The power, signal and welding cables of a positioner plug in low on the side of its steel column. Please design the plate that holds the four sockets there, so that they can be wired on the bench and fitted as one.

Take the lower left screw hole in the column's wall as zero. The wall has six M6 threads, at 0 and 220 mm across and at 0, 50 and 100 mm up. Its opening runs from 12 to 208 mm across and from 12 to 98 mm up. Each socket has an M32 x 1.5 thread 12 mm long, a 38 mm hexagon outside and a 6 mm thick lock nut, 40 mm across flats, inside. Plugs are pushed in and pulled by hand. 100 a year.

The lock nuts set the spacing. They measure 46.2 mm across their corners, so the four 32.4 mm holes stand in a row at 48 mm pitch. The outer two are 26 mm from the ends of the wall's opening, and their nuts clear it by about 3 mm.

3 mm S235 sheet is enough for plugging by hand. With the 6 mm nut it takes up 9 mm of the 12 mm thread. The plate is 240 by 120 mm, which leaves 10 mm outside the centres of the screw holes, and these are 6.6 mm wide for M6. Everything is a flat outline with round holes, so the laser cuts it in one go and it then needs only paint. Paint between plate and wall would cut the plate off from the column's earth, and a loose power core could then make it live under the hand that plugs in. So plug the wall's threads while it is painted, and put a toothed washer under each screw's head: its teeth cut through the plate's paint, and the screw joins the plate to the bare thread in the wall. The corners are rounded to 6 mm.

The part in FreeCAD (millimetres):

```python
"""Port plate, seen from outside: x runs across, y up, and z = 0 lies on the wall. The brief's zero, the lower left screw hole, is at (115, 140)."""

import FreeCAD as App
import Part
from FreeCAD import Vector

M6_CLEAR = 6.6


def grid(us, vs):
    return [(u, v) for u in us for v in vs]


DOOR_T = 3
PORT, PORT_SCREWS = (105, 345, 130, 250), grid((115, 335), (140, 190, 240))
PORT_SOCKETS, GLAND_HOLE = grid((153, 201, 249, 297), (198,)), 32.4


def pierced(plate, spots, d, thickness):
    """Holes through a plate that lies on z = 0."""
    return plate.cut([Part.makeCylinder(d / 2, thickness + 2, Vector(u, v, -1)) for u, v in spots])


u0, u1, v0, v1 = PORT
plate = Part.makeBox(u1 - u0, v1 - v0, DOOR_T, Vector(u0, v0, 0))
plate = plate.makeFillet(6, [e for e in plate.Edges if e.BoundBox.ZLength > DOOR_T / 2])
plate = pierced(plate, PORT_SCREWS, M6_CLEAR, DOOR_T)
plate = pierced(plate, PORT_SOCKETS, GLAND_HOLE, DOOR_T)

result = plate
Part.show(result)
```
